Please design the tray that carries a microplate beside its rail. Datum: centre of the rail's carriage; x forward, y along the rail.

- It lies on an adapter plate that ends at x 18, and is fixed by four M3 screws, 20 x 20. Two 3 mm dowels at y ±17.5 locate it.
- The microplate's nest is 86 (x) by 128.3 (y), centred at x 116. Four corner guides form it. Each has two M3 countersunk screws, 18 mm along each side from the nest's corner and 5 mm outside it; the guides are 10 wide.
- Fingers must get under the plate's front edge.
- There is 4 mm free below, over a trough, but only 1 mm over a splash strip, which crosses below from x 37 to 48. There is a pulley near the rear corner at +y, behind x -12.5, and a belt clamp on the adapter, behind x -13.5.

Load: a 0.3 kg plate, and a hand that leans on its centre with 100 N. 500 trays a year; wet now and then.

The leaning hand sizes it. From the adapter's edge to the plate's centre is 98 mm, so the neck there takes 9.8 N m. At 44 wide and 4 thick it has 117 mm³, hence 84 MPa, about a third of what 6061-T6 yields at. Anything folded down for stiffness would use up the 4 mm over the trough, and the splash strip leaves only 1 mm. The leaning hand bends the tray down by about 0.2 mm there, so it clears.

A flat part of this outline is quickest by laser. The holes that locate or take threads are milled afterwards, since a laser-cut edge is too rough for them. It stays bare, since 6061 stands being wet now and then.

From the neck it widens in a straight flare to 148.3 x 106, the nest plus 10 mm all round for the guides. The flare leads the load in without a sharp corner.

The front edge has a notch 14 deep, 48 wide inside and 70 at the edge. It reaches 4 mm under the plate, enough for fingertips. Both rear corners are cut off by 8 mm, and one of these clears the pulley.

One dowel has a round hole, the other a slot.

The model, in CadQuery:

```python
"""Carrier. The brief's datum, the centre of the rail's carriage, lies at x = 112 (RAIL_X) and y = 0; z runs up from the tray's underside."""

import cadquery as cq

SIDES = (-1, 1)
CLEAR = {3: 3.4, 4: 4.5, 5: 5.5}
SLIP = 0.03
DOWEL_SLOT = 1  # a dowel that has only one direction left to fix lies in a slot, so much longer than wide
NEST, NEST_X = (86, 128.3), 228
CARRIAGE_HOLES = 20
RAIL_X = 112
TABLE_W = 44
TABLE_DOWELS = [(RAIL_X, s * 17.5) for s in SIDES]
PULLEY_ROOM = (98, 8)  # the second is how far the rear corners are cut off, to clear the pulley; the first is the adapter plate's and isn't used here
CARRIER_T = 4
CARRIER_NECK = (99, 134)
CARRIER_CUT = (14, 48, 70)
GUIDE_W = 10
GUIDE_SCREW = 18


def square(pitch, middle=(0, 0)):
    return [(middle[0] + s * pitch / 2, middle[1] + t * pitch / 2) for s in SIDES for t in SIDES]


GUIDE_PLACES = [
    cq.Location((NEST_X + s * NEST[0] / 2, t * NEST[1] / 2, 0), (0, 0, 1), turn)
    for s, t, turn in ((-1, -1, 0), (1, -1, 90), (1, 1, 180), (-1, 1, 270))
]
GUIDE_HOLES = [(GUIDE_SCREW, -GUIDE_W / 2), (-GUIDE_W / 2, GUIDE_SCREW)]
GUIDE_SCREWS = [(place * cq.Location((x, y, 0))).toTuple()[0] for place in GUIDE_PLACES for x, y in GUIDE_HOLES]

x0, x1, w = NEST_X - NEST[0] / 2 - GUIDE_W, NEST_X + NEST[0] / 2 + GUIDE_W, NEST[1] / 2 + GUIDE_W
(deep, narrow, wide), (rear, root), neck, cut = CARRIER_CUT, CARRIER_NECK, TABLE_W / 2, PULLEY_ROOM[1]
right = [(rear, neck - cut), (rear + cut, neck), (root, neck), (x0, w), (x1, w), (x1, wide / 2), (x1 - deep, narrow / 2)]
carrier = (
    cq.Workplane("XY")
    .polyline([(x, -y) for x, y in right] + right[::-1])
    .close()
    .extrude(CARRIER_T)
    .edges("|Z")
    .fillet(2)
    .pushPoints(square(CARRIAGE_HOLES, (RAIL_X, 0)))
    .circle(CLEAR[3] / 2)
    .cutThruAll()
    .pushPoints(GUIDE_SCREWS)
    .circle(3 / 2)
    .cutThruAll()
    .pushPoints([TABLE_DOWELS[0]])
    .circle((3 + SLIP) / 2)
    .cutThruAll()
    .pushPoints([TABLE_DOWELS[1]])
    .slot2D(DOWEL_SLOT + 3 + SLIP, 3 + SLIP, 90)
    .cutThruAll()
)

result = carrier
```
